This is the moving plate of a holding brake. Springs press it on a friction disc; a pot magnet pulls it back 0.1 mm.

All sizes are from the shaft axis, angles from 3 o'clock. The pot is 50.5 mm across, with an inner pole from 13 to 23 mm and an outer pole from 38.5 mm to the rim. Six springs, 4 mm across, push with 127 N in all on a 44.5 mm circle, at 0° and every 60°. Three fixed posts, 4 mm across, stand on a 45 mm circle at 30°, 150° and 270°; they guide the plate and take 0.93 Nm from it. The disc rubs between 33 and 40.4 mm diameter. A 12 mm shaft turns in the middle and widens to 12.6 mm at the disc's face. Cables pass at 90° in a way 8 mm wide that starts 21 mm out.

The brake runs dry at up to 100 °C. Make 50,000 a year.

The plate is part of the magnet's circuit as well as a brake face, so I blank it from soft DC01 steel.

Flux sets the thickness. To overcome 127 N the poles must pass about 0.25 mWb. At the inner pole's edge a 2.8 mm plate offers π × 23 × 2.8 = 202 mm², so it carries about 1.2 T and isn't yet saturated. The outside matches the pot at 50.5 mm, so the outer pole is covered except at the slots and the notch, and all six springs have a seat. The 13.5 mm bore clears the shaft by at least 0.4 mm a side.

Three slots, 4.1 mm wide and open to the rim, slide on the 4 mm posts. The 0.1 mm of play lets the plate move freely and costs about a quarter of a degree of turn. An 8 mm notch passes the cables.

Both faces are ground, since the stroke is only 0.1 mm. Zinc covers the plate except on its friction face.

The model, in CadQuery:

```python
"""Armature, the brake's moving plate. Slides on the three fixed posts (SPACER below), which take its braking torque"""

import math

import cadquery as cq

BRAKE_D = 50.5
BRAKE_BORE = 13
ARMATURE_T = 2.8
SPACER_D = 4
SPACER_PLAY = 0.1
SPACER_PCD = 45
SPACER_ANGLE = 30
WAY_W = 8
WAY_FLOOR = 21


def brake_outline(thickness, slot=0):
    """The plate's outline, notched for the cable way; slot is the width of the slot for each post, and 0 leaves the slots out."""
    way = (
        cq.Workplane("XY")
        .center(0, WAY_FLOOR + WAY_W / 2)
        .rect(WAY_W, WAY_W)
        .extrude(thickness)
        .edges("|Z")
        .fillet(1.5)
    )
    outline = cq.Workplane("XY").circle(BRAKE_D / 2).extrude(thickness).cut(way)
    if slot:
        slots = (
            cq.Workplane("XY")
            .polarArray(SPACER_PCD / 2 + 3, SPACER_ANGLE, 360, 3)
            .slot2D(6 + slot, slot)
            .extrude(thickness)
        )
        outline = outline.cut(slots)
    return (
        outline.edges("|Z")
        .filter(lambda e: math.hypot(e.Center().x, e.Center().y) > BRAKE_D / 2 - 0.01 and abs(e.Center().y) > 0.01)
        .fillet(1.5)
    )


bore = cq.Workplane("XY").circle(BRAKE_BORE / 2 + 0.25).extrude(ARMATURE_T)
armature = brake_outline(ARMATURE_T, SPACER_D + SPACER_PLAY).cut(bore)

result = armature
```
